Each contact joins a motor's ring-shaped circuit board to the plug of its power cable, round a right angle. Measure x from the board's front face to the rear, and height from the motor's axis.

- Board: 1 mm thick, upright, with 0.8 mm plated holes at height 12.5. The joint is soldered from the rear.
- Socket body: a 0.65 mm upright hole at x 4.1, from height 13.1 to 14.1.
- Plug: takes a round pin of 0.6 mm, whose tip is at height 16.8.
- Some board holes lie up to 9° to either side of the pin; one part should serve all five places.
- Current 1.6 A continuous, 5.7 A peak.
- The plug is pulled and refitted over years, in damp surroundings.
- 150,000 a year.

The plug asks for a round 0.6 mm pin, so the cheapest contact is that same wire with one bend. Brass C260 bends well, solders well and is stiff enough to stand free for 2.7 mm above the socket's floor. At peak it carries 5.7 / 0.28 = 20 A/mm², but only in bursts; the continuous figure is under 6. A thin gold plating over 2 µm of nickel keeps the contact face from tarnishing; without the nickel, zinc and copper from the brass would creep through the gold.

The tail is 4.1 mm long from the pin's axis and passes through the board to its front face. The pin rises 4.3 mm from the tail's axis. The bend has a radius of 0.6 mm on the wire's centre, so it ends at height 13.1, just under the socket, and only straight wire enters the hole.

Being round, the contact can be turned in its hole to reach board holes on either side. The tip is chamfered 0.15 mm to find the plug.

The part in CadQuery (millimetres):

```python
"""Power contact."""

import cadquery as cq

STACK_AT = 13.5
SHEETS = 100
SHEET_T = 0.35
INSULATOR_H = 4
PIN_AT = 56.6
PIN_D = 0.6
PIN_TOP = 16.8
TAIL_Y, TAIL_BEND_R = 12.5, 0.6
STACK_L = SHEETS * SHEET_T
STACK_END_AT = STACK_AT + STACK_L
WIRING_AT = STACK_END_AT + INSULATOR_H


def make_power_contact():
    """Bent wire; its pin stands on the Z axis, and its tail runs toward -X.
    The origin, where their axes meet, is the brief's x 4.1 and height 12.5."""
    reach, rise = PIN_AT - WIRING_AT, PIN_TOP - TAIL_Y
    path = (
        cq.Workplane("XZ")
        .moveTo(-reach, 0)
        .lineTo(-TAIL_BEND_R, 0)
        .tangentArcPoint((0, TAIL_BEND_R), relative=False)
        .lineTo(0, rise)
    )
    return (
        cq.Workplane("YZ", origin=(-reach, 0, 0))
        .circle(PIN_D / 2)
        .sweep(path)
        .faces(">Z")
        .edges()
        .chamfer(PIN_D / 4)
    )


result = make_power_contact()
```
